- Holds a geared motor on a moving plate of a gantry, and lets a fitter set how deep its pinion meshes with a fixed gear rack.
- Datum: the pinion's axis; the rack lies toward −y.
- Motor side: reducer with a 115 mm square flange, a 110 mm pilot 12 mm high, and four M8 on a 130 mm circle. The output shaft passes through this part to the pinion below it.
- Moving plate: six M8 threads at x = −50, 0 and 50, y = ±77. This part lies flat on it, held by M8 screws on 16 mm steel washers.
- Adjustment: at least ±2 mm along y. A fixed block, its face at y = −94, offers two M6 pulling screws at x = ±25, 7.5 mm above the moving plate.
- Peak forces at the pinion: 2.9 kN along the rack, 1.1 kN away from it, 1.0 kN along the pinion's axis.
- 120 a year.

Backlash is set by sliding the whole drive, so the plate is clamped through slots and pulled by screws. Six slots, 15 mm long and 9 mm wide, let it move ±3.5 mm along y. Two blind M6 threads in the edge facing the rack take the pulling screws, which draw the pinion into mesh finely.

Once set, friction holds it. Six M8 screws at about 15 kN each, with a friction value of 0.15, resist 13.5 kN against 3.1 kN at peak. They need their washers: bare heads would bear only on the slots' rims and crush the aluminium.

The 110 mm bore fits the reducer's pilot and centres the drive. At 15 mm the plate is deeper than the 12 mm pilot, so nothing touches the plate below. The M8 heads for the reducer are sunk 8.5 mm on that side for the same reason.

Bore, slots and counterbores are milled in 6061, which adds little weight to a moving axis. The outline, 140 x 180 mm, leaves 14.5 mm between bore and slots.

The part in build123d (millimetres):

```python
"""Drive plate."""

import math
from collections import namedtuple
from build123d import *

Thread = namedtuple("Thread", "pitch core clear sink head key")
METRIC = {5: Thread(0.8, 4.2, 5.5, 10, 8.5, 4), 6: Thread(1, 5, 6.6, 11, 10, 5), 8: Thread(1.25, 6.8, 9, 15, 13, 6),
          10: Thread(1.5, 8.5, 11, 18, 16, 8), 12: Thread(1.75, 10.2, 13.5, 20, 18, 10),
          16: Thread(2, 14, 17.5, 26, 24, 14), 20: Thread(2.5, 17.5, 22, 33, 30, 17)}
LEAD_IN = 0.5
KNOCK_OUT = {8: 5, 10: 6.6}  # the hole behind a dowel's shoulder, which vents it and takes a drift
FLOAT = 2  # how far a screw and its washer can shift each way in a floating hole
DOWEL_SLOT_RUN, DOWEL_SLOT_PLAY = 2, 0.04  # the room of a dowel in its slot, along y and across
Holes = namedtuple("Holes", "kind size spots face depth sink fine", defaults=(0, 0))
COUNTERBORED = "sunk", "floating"


def level(z):
    return Plane.XY.offset(z)


def grid(xs, ys):
    return [(x, y) for x in xs for y in ys]


def pair(distance, middle=0):
    return [middle - distance / 2, middle + distance / 2]


def row(length, pitch, middle=0):
    count = round(length / pitch)
    return [middle + (k - (count - 1) / 2) * pitch for k in range(count)]


def square(circle):
    return grid(pair(circle / math.sqrt(2)), pair(circle / math.sqrt(2)))


def tap_drill(holes):
    return holes.size - holes.fine if holes.fine else METRIC[holes.size].core


def clear_size(holes):
    return METRIC[holes.size].clear if holes.kind != "floating" else holes.size + 2 * FLOAT


def sink_size(holes):
    return METRIC[holes.size].sink if holes.kind != "floating" else 2 * (holes.size + FLOAT)


def drilled_depth(holes):
    return holes.depth + 3 * METRIC[holes.size].pitch


DRIVE_T = 15
DRIVE_L, DRIVE_W, DRIVE_SLOTS = 140, 180, grid(row(150, 50), pair(154))
SLOT_L, SLOT_W = 15, 9
DRAW_SCREWS = 50
REDUCER_PILOT = 110
REDUCER_BOLTS = 130


def drive_plate_holes(width):
    """The plate lies with its reducer side down."""
    return [Holes("sunk", 8, square(REDUCER_BOLTS), level(DRIVE_T), DRIVE_T, 8.5),
            Holes("blind", 6, grid(pair(DRAW_SCREWS), [DRIVE_T / 2]), Plane.XZ.offset(width / 2), 18)]


DRIVE_HOLES = drive_plate_holes(DRIVE_W)
BELOW = (Align.CENTER, Align.CENTER, Align.MAX)


def dowel_slots(holes):
    for lead_in, depth, taper in ((0, holes.depth, 0), (LEAD_IN, LEAD_IN, 45)):
        with BuildSketch(holes.face) as mouth, Locations(*holes.spots):
            SlotCenterToCenter(DOWEL_SLOT_RUN, holes.size + DOWEL_SLOT_PLAY + 2 * lead_in, rotation=90)
        extrude(mouth.sketch, amount=-depth, taper=taper, mode=Mode.SUBTRACT)


def drill(*patterns):
    """Cuts hole patterns into the part being built."""
    for holes in patterns:
        if holes.kind == "slot":
            dowel_slots(holes)
            continue
        radius = holes.size / 2
        with Locations(*[holes.face.location * Pos(*spot) for spot in holes.spots]):
            if holes.kind in COUNTERBORED:
                CounterBoreHole(clear_size(holes) / 2, sink_size(holes) / 2, holes.sink, holes.depth)
            elif holes.kind == "dowel":
                CounterBoreHole(KNOCK_OUT[round(holes.size)] / 2, radius, holes.sink, holes.depth)
                with Locations((0, 0, -holes.sink)):
                    Cone(radius / 2, radius, 0.3 * radius, align=BELOW, mode=Mode.SUBTRACT)
            else:
                radius = METRIC[holes.size].clear / 2 if holes.kind == "clear" else radius
                Cylinder(radius, holes.depth, align=BELOW, mode=Mode.SUBTRACT)
            if holes.kind == "blind":
                Cylinder(tap_drill(holes) / 2, drilled_depth(holes), align=BELOW, mode=Mode.SUBTRACT)
            if holes.kind in ("ream", "dowel"):
                Cone(radius, radius + LEAD_IN, LEAD_IN, align=BELOW, mode=Mode.SUBTRACT)


length = DRIVE_L
width = DRIVE_W
slots = DRIVE_SLOTS
holes = DRIVE_HOLES

with BuildPart() as piece:
    with BuildSketch():
        RectangleRounded(length, width, 4)
        Circle(REDUCER_PILOT / 2, mode=Mode.SUBTRACT)  # H7 for the reducer's pilot
        with Locations(*slots):
            SlotOverall(SLOT_L, SLOT_W, rotation=90, mode=Mode.SUBTRACT)
    extrude(amount=DRIVE_T)
    chamfer(piece.edges().filter_by(GeomType.CIRCLE).group_by(SortBy.RADIUS)[-1].sort_by(Axis.Z)[0], LEAD_IN)
    drill(*holes)

result = piece.part
```
